A clear pressure bowl needs a carrier that shields it from knocks, shows its level and hangs it from a cast body by a 45 degree twist. From the body's underside as datum, the body has a 50.4 mm bore, chamfered 0.6 mm at its mouth, and a 56.4 mm track up to 9 mm, with a 45 degree conical floor starting 1.7 mm up; four notches 18.2 mm wide, the first 16 degrees to the right of dead front, let lugs in, and the right-hand one is widened to 55 degrees to end the turn. The bowl, 41 mm across and reaching 97 mm down, has a 45 mm rim above a cone 2.6 mm high whose top is 8.6 mm up; front and rear it has keys and barbs 5.5 mm wide, 0.7 mm proud, the barbs' upper faces 19.9 mm down. Half of the carriers hold a filter's bowl, which also has a drain, up to 17 mm across and reaching 120 mm down, that is turned by hand. A latch on a 4 mm plunger, 27.4 mm off the axis under the first notch, slides 4 mm. Pressure pulls with 3,180 N; the next carrier's axis is 62 mm away; 40,000 yearly.

The load and the knocks call for a stiff, tough plastic, so I mould it in polyamide with 30% glass.

Four lugs, 17 mm wide, rest on the track's cone. Over 4 × 17 × 2.8 mm the pull gives about 17 MPa. The bowl's cone sits just inside them, so the load squeezes the neck more than it bends it. A rib beside one lug keys the entry and meets both ends of the wide notch.

Below, the shell is 61 mm over its lobes, so it turns clear of its neighbour, and 104 mm long, past the bowl's round end. Its foot is open, and the filter's drain stands about 16 mm out of it, within reach of a hand but also of knocks. Windows at front and rear show the level. Keyways stop the bowl from turning, and two pawls snap over its barbs. A closed bore 28 mm deep guides the latch's plunger and spring. A 1 mm fillet relieves the neck's root.

The model, in CadQuery:

```python
"""Guard. The bowl's cone and the track's cone face each other, so the pressure squeezes the lugs and hardly bends the neck.

Levels (_Z) count from the body's port axis, 45 mm above its underside. The part's own z = 0 is the top of its shoulder,
0.2 mm below that underside; the front is at -y.
"""

from math import radians, tan
import cadquery as cq

DRAFT, DEEP_DRAFT, CAST_DRAFT = 1, 0.55, 2
PLAY = 0.2  # a side, between mouldings
PITCH = 62
HALF = PITCH / 2
BASE_Z = -45
SOCKET_D = 50.4
TRACK_D = 56.4
TRACK_Z = -43.3
LUGS = 4
LUG_W = 17
STOP_W = 5
TWIST = 180 / LUGS
NECK_FILLET = 1
BOWL_Z = -36.4
BOWL_D = 41
RIM_D = 45
CONE_H = 2.6
PAWL_W, PAWL_R, PAWL_Z = 5.5, 21.2, -64.7  # the guard's pawls, and the bowl's keys and barbs
GUARD_Z, GUARD_L, SHOULDER_T = BASE_Z - PLAY, 104, 3.5
PAWL = [(0.1, -SHOULDER_T), (2.1, -SHOULDER_T), (0.7, PAWL_Z - GUARD_Z), (-0.8, PAWL_Z - GUARD_Z)]
GUARD, GUARD_ROOM = (61, 43, 50), (54.6, 39.4, 46.6)  # over the lobes, over the flats, over the waist
ROOM_CORNER = 3  # upright corners inside the guard
WINDOW_X, WINDOW_Z, WINDOW_W, WINDOW_H = -10.5, -97, 12.5, 62.5
LATCH_ANGLE = -74
LATCH_W = 9
LATCH_TRAVEL = 4
STOP_ANGLE = LATCH_ANGLE + 90 + TWIST / 2  # the rib beside the wide lug
TONGUE_R = 28.5
PLUNGER_R = 27.4
PLUNGER_D = 4
LATCH_WEB = 2
RAIL_DEPTH = 28
KEY_L, NUB_DEPTH, NUB_H = 3, 14.7, 0.6  # the tongue's foot in the guard, and the nub that keeps the latch in


def lean(length, angle=DEEP_DRAFT):
    return abs(length) * tan(radians(angle))


def around(feature, radius, angle):
    """Moves a feature out along x, then turns it about z."""
    return feature.translate((radius, 0, 0)).rotate((0, 0, 0), (0, 0, 1), angle)


def turned(*outline):
    """Revolves an outline of (r, z) about z."""
    return cq.Workplane("XZ").polyline(outline).close().revolve(360, (0, 0, 0), (0, 1, 0))


def prism(plane, width, *outline):
    """Extrudes an outline evenly to both sides of a plane."""
    return cq.Workplane(plane).polyline(outline).close().extrude(width / 2, both=True)


def peg(d, start, end, taper=0):
    """A round boss or hole along z, d across at its start and narrowing toward its end."""
    return turned((0, start), (d / 2, start), (d / 2 - lean(end - start, taper), end), (0, end))


def pad(w, h, start, end, taper=0, corner=0):
    """A rectangular boss or pocket along z, w by h at its start and narrowing toward its end."""
    section = cq.Sketch().rect(w, h)
    if corner:
        section = section.vertices().fillet(corner)
    feature = cq.Workplane("XY").placeSketch(section).extrude(abs(end - start), taper=taper)
    if end < start:
        feature = feature.rotate((0, 0, 0), (1, 0, 0), 180)
    return feature.translate((0, 0, start))


def guard_form(sizes, start, end, taper=0, corner=0):
    """Two lobes between flats, and a round waist."""
    lobes, flats, waist = sizes
    x, crown = flats / 2 - 0.3, flats / 2 + 0.2
    outline = [(x, -HALF), (crown, 0), (x, HALF), (-x, HALF), (-crown, 0), (-x, -HALF), (x, -HALF)]
    section = cq.Sketch().polygon(outline).circle(lobes / 2, mode="i")
    if corner:
        section = section.vertices(">Y or <Y").fillet(corner)
    form = cq.Workplane("XY", origin=(0, 0, start)).placeSketch(section).extrude(end - start, taper=taper)
    return form.union(peg(waist, start, end, taper))


def guard_room():
    """The guard's inside, rounded at the lobes, under the shoulder and along the boss for the latch's plunger"""
    room = guard_form(GUARD_ROOM, -GUARD_L, -SHOULDER_T, DEEP_DRAFT, corner=ROOM_CORNER)
    room = room.cut(around(peg(7, -1, -RAIL_DEPTH - 2, DEEP_DRAFT), PLUNGER_R - 0.9, LATCH_ANGLE))
    # the two upright edges of the boss
    room = room.edges().filter(lambda e: -RAIL_DEPTH < e.Center().z < -SHOULDER_T - 1).fillet(ROOM_CORNER)
    return room.faces(">Z").edges().fillet(1.5)


def latch_rail():
    """Tongue recess, keyhole rail and, below them, the closed bore that holds the latch's plunger"""
    bore = peg(PLUNGER_D + 3 * PLAY, NECK_FILLET, -RAIL_DEPTH, DEEP_DRAFT)
    web = pad(5, LATCH_WEB + 0.5, 0, -13.5, DEEP_DRAFT)
    recess = pad(4, LATCH_W + 3 * PLAY, 0, -KEY_L - LATCH_TRAVEL, DEEP_DRAFT)
    return (
        around(bore, PLUNGER_R, LATCH_ANGLE)
        .union(around(web, PLUNGER_R + 2.5, LATCH_ANGLE))
        .union(around(recess, TONGUE_R + 1.7, LATCH_ANGLE))
    )


top, lug, pawl = BOWL_Z - GUARD_Z, TRACK_Z - GUARD_Z, PAWL_Z - GUARD_Z
lug_angles = [LATCH_ANGLE + TWIST + i * 360 / LUGS for i in range(LUGS)]

guard = cq.Workplane("XY")
for angle in lug_angles:
    guard = guard.union(around(pad(16, LUG_W, 0, top, DEEP_DRAFT), TRACK_D / 2, angle))
guard = guard.intersect(turned((0, lug - SOCKET_D / 2), (SOCKET_D / 2 + top - lug, top), (0, top)))
# widens one lug, and meets the ends of the wide notch
guard = guard.union(around(pad(16, STOP_W, 0, top, CAST_DRAFT), TRACK_D / 2, STOP_ANGLE))
guard = guard.intersect(peg(TRACK_D - 2 * PLAY, 0, top, DEEP_DRAFT))

shell = (
    peg(PITCH, -GUARD_L, 0)
    .union(peg(GUARD[2], 0, top, DEEP_DRAFT))
    .edges(cq.selectors.RadiusNthSelector(1))  # the foot of the neck
    .fillet(NECK_FILLET)
    .intersect(guard_form(GUARD, -GUARD_L, top))
)
guard = guard.union(shell)

for angle in lug_angles:  # cored
    for step in (-15, 0, 15):
        guard = guard.cut(around(peg(2.6, top, top - 3.8, CAST_DRAFT), 24.6, angle + step))
guard = guard.cut(guard_room())

seat = (
    peg(BOWL_D + 3 * PLAY, top, -SHOULDER_T, DEEP_DRAFT)
    .union(turned((0, top), (RIM_D / 2, top), (BOWL_D / 2, top - CONE_H), (0, top - CONE_H)))
    .edges(cq.selectors.RadiusNthSelector(1))  # where the cone meets the bore
    .fillet(2)
)
guard = guard.cut(seat)
keyways = pad(PAWL_W + 3 * PLAY, 2 * PAWL_R + 3 * PLAY, top, -SHOULDER_T, DEEP_DRAFT, corner=0.5)
guard = guard.cut(keyways)

pawls = (
    around(prism("XZ", PAWL_W, *PAWL), PAWL_R, 90)
    .union(around(prism("XZ", PAWL_W, *PAWL), PAWL_R, 270))
    .intersect(pad(PAWL_W, PITCH, -SHOULDER_T, pawl, DEEP_DRAFT))
)
guard = guard.union(pawls)
guard = guard.cut(latch_rail())

nub = prism("XY", 1.2, (-0.2, -2), (NUB_H, -1.2), (NUB_H, 1.2), (-0.2, 2)).translate((0, 0, -NUB_DEPTH))
guard = guard.union(around(nub, GUARD[0] / 2, LATCH_ANGLE))

window = (
    pad(WINDOW_W, WINDOW_H, HALF, 18, DRAFT)
    .translate((WINDOW_X, WINDOW_Z - GUARD_Z, 0))
    .rotate((0, 0, 0), (1, 0, 0), 90)
)
level_mark = (
    pad(9, 0.8, HALF, GUARD[0] / 2 - 0.6)
    .translate((0, WINDOW_Z - GUARD_Z, 0))
    .rotate((0, 0, 0), (1, 0, 0), 90)
)
for feature in (window, level_mark):
    for side in (0, 180):  # front and back
        guard = guard.cut(around(feature, 0, side))

result = guard
```
